Inside the carriage of a linear slide, a ball nut is clamped through a thin aluminium sleeve, 34 mm inside and 37.8 mm outside. The piece wanted here closes that stack from the carriage's front face. The sleeve's end lies 10 mm behind the face, and the carriage has an M40 x 1.5 thread, 12 mm deep. A 20 mm ball screw runs through the middle without touching.

Tightened to 23 Nm, it must press with about 3.8 kN, as the nut pulls on it with up to 2 kN. The front face is the carriage's hard stop against the end block, so the piece may not stand out. It has to be removable with a hand tool. Build quantity is 500 a year.

A threaded ring does it: M40 x 1.5 and 10 mm long, so it lies flush when it meets the sleeve. It is turned from free-cutting steel bar and zinc plated.

The sleeve is only 1.9 mm thick, so its whole edge must be covered. The ring's inner end has a 1 mm chamfer, which leaves a flat face up to 38 mm, just beyond the sleeve's 37.8 mm.

The 23 mm bore leaves 1.5 mm around the screw. Nothing may stand out for a tool, so two blind holes in the front take a pin spanner. They are 3 mm in diameter, 4 mm deep and 32 mm apart, which leaves 3 mm to the bore and about 1.6 mm to the thread's root.

CAD program (build123d, mm):

```python
"""Nut ring."""

from build123d import *

EDGE = 0.5  # chamfer on the outer edge of the front face, which is at z = 0
SINK = 0.3  # chamfer at both mouths of the bore
SIDES = (-1, 1)
SPANNER_D, SPANNER_L = 3, 4
NUT_RING_D, NUT_RING_L, SCREW_HOLE, NUT_SPANNER_R = 40, 10, 23, 16
HIGH = (Align.CENTER, Align.CENTER, Align.MAX)


def facing(at, out):
    """A place whose z points out of a face."""
    return Plane(origin=at, z_dir=out).location


def drilled(places, d, depth, sink=0):
    with Locations(*places):
        Cylinder(d / 2, depth, align=HIGH, mode=Mode.SUBTRACT)
        if sink:
            Cone(d / 2, d / 2 + sink, sink, align=HIGH, mode=Mode.SUBTRACT)


def turned(outline):
    """Half section through the z axis, from (diameter, z) corners; a third number chamfers that corner."""
    with BuildSketch(Plane.XZ) as section:
        with BuildLine():
            Polyline([(corner[0] / 2, corner[1]) for corner in outline], close=True)
        make_face()
        for d, z, size in (corner for corner in outline if len(corner) > 2):
            chamfer(section.vertices().sort_by_distance((d / 2, z, 0))[0], size)
    return section.sketch


with BuildPart() as ring:
    revolve(turned([(SCREW_HOLE, 0, SINK), (NUT_RING_D, 0, EDGE), (NUT_RING_D, NUT_RING_L, 1), (SCREW_HOLE, NUT_RING_L, SINK)]), Axis.Z)
    drilled([facing((side * NUT_SPANNER_R, 0, 0), (0, 0, -1)) for side in SIDES], SPANNER_D, SPANNER_L)

result = ring.part
```
